The control box of an electric winch needs a rear wall that carries its electronics and fixes it to the winch. All positions are from the wall's centre, in mm, seen from inside the box with x to the right and y up. The box's case, of black anodised aluminium, is 230 × 180 with 10 mm corners and has M5 threads at (±104, ±79). The winch housing, flat against most of the rear, has M6 threads at x = -75 and 50, y = ±25. The winch's side plate stands 4 mm proud of that housing, with its near face at x = -115. Inside go a 48 V, 14 A power supply cooled through its base, with holes at (±93, 52); a circuit board on M3 posts at x = -85, -37 and 85, y = -75 and 19; and three M4 earth studs, at (100, 20), (-100, 28) and (-100, -45). The box should reach IP54. 200 a year.

Heat decides the material. The power supply cools through its base, so the wall is aluminium, 6 mm thick, and passes the heat on to the winch housing behind it. At that thickness it also takes M3 and M4 threads directly, so the posts, supply and earth studs need no nuts.

The outline copies the case, 230 × 180 mm with 10 mm corners, except at the left, and is laser-cut. There a full copy would touch the winch's side plate, with no gap for tolerances, so the edge lies 0.5 mm further in, at x = -114.5. The case itself starts 6 mm out from the housing, and clears the side plate's 4 mm. The case's four M5 screws come from the rear. Part of that face lies on the winch housing, so their holes are countersunk to 11.3 mm and the heads stay flush. The four 6.6 mm holes for the winch are used from inside, before the board goes in.

The small threads run right through, which makes them easy to tap but opens leak paths. They need sealant at assembly for IP54. So do the joint with the case, which has no gasket, and the heads of the four winch screws, whose holes are open too. The plate is tumbled and anodised black; the earth studs need bare spots. The case has 230 V inside and no earth lead of its own, and the anodising can cut it off from this plate. So the four countersinks are masked as well, and the case's designer is asked to leave its M5 threads bare, for the screws to earth it.

The model, in FreeCAD:

```python
"""Back plate, seen from inside the box; its rear face is at z = 0."""

import FreeCAD as App
import Part
from FreeCAD import Vector

BOX_W = 230
BOX_H = 180
BOX_R = 10
BACK_T = 6
SIDE_GAP = 0.5      # to the winch's side plate, at the left edge
PSU_W = 170
PSU_Y = 57
DRIVE_BOARD = (180, 104)
DRIVE_BOARD_Y = -28
BOTH = (-1, 1)


def grid(x, y):
    return [(i * x, j * y) for i in BOTH for j in BOTH]


def drill(piece, *sets):
    """Cuts sets of through holes, with countersink in the rear face, in the piece."""
    tools = []
    for points, d, sink in sets:
        for x, y in points:
            tools.append(Part.makeCylinder(d / 2, BACK_T + 2, Vector(x, y, -1)))
            if sink:
                tools.append(Part.makeCone(sink / 2, 0, sink / 2, Vector(x, y, 0)))
    return piece.cut(tools)


def rounded(w, h, r, t, corner):
    """A plate with rounded corners."""
    box = Part.makeBox(w, h, t, corner)
    upright = [e for e in box.Edges if e.BoundBox.ZLength > t / 2]
    return box.makeFillet(r, upright)


BACK_SCREWS = [(x, y) for x in (-75, 50) for y in (-25, 25)]
BOX_CORNERS = grid(BOX_W / 2 - 11, BOX_H / 2 - 11)
DRIVE_BOARD_SCREWS = grid(DRIVE_BOARD[0] / 2 - 5, DRIVE_BOARD[1] / 2 - 5) + [(-37, s * (DRIVE_BOARD[1] / 2 - 5)) for s in BOTH]
# Tapped holes, at the size of their thread
BOARD_POST_HOLES = ([(x, y + DRIVE_BOARD_Y) for x, y in DRIVE_BOARD_SCREWS], 3, 0)
PSU_HOLES = ([(s * (PSU_W / 2 + 8), PSU_Y - 5) for s in BOTH], 4, 0)
EARTH_STUD_HOLES = ([(100, 20), (-100, 28), (-100, -45)], 4, 0)       # on bare spots: mains, motor and supply
BACK_HOLES = [(BOX_CORNERS, 5.5, 11.3), (BACK_SCREWS, 6.6, 0), BOARD_POST_HOLES, PSU_HOLES, EARTH_STUD_HOLES]       # countersinks masked, to earth the case

plate = rounded(BOX_W - SIDE_GAP, BOX_H, BOX_R, BACK_T, Vector(SIDE_GAP - BOX_W / 2, -BOX_H / 2, 0))
plate = drill(plate, *BACK_HOLES)

result = plate.removeSplitter()
Part.show(result)
```
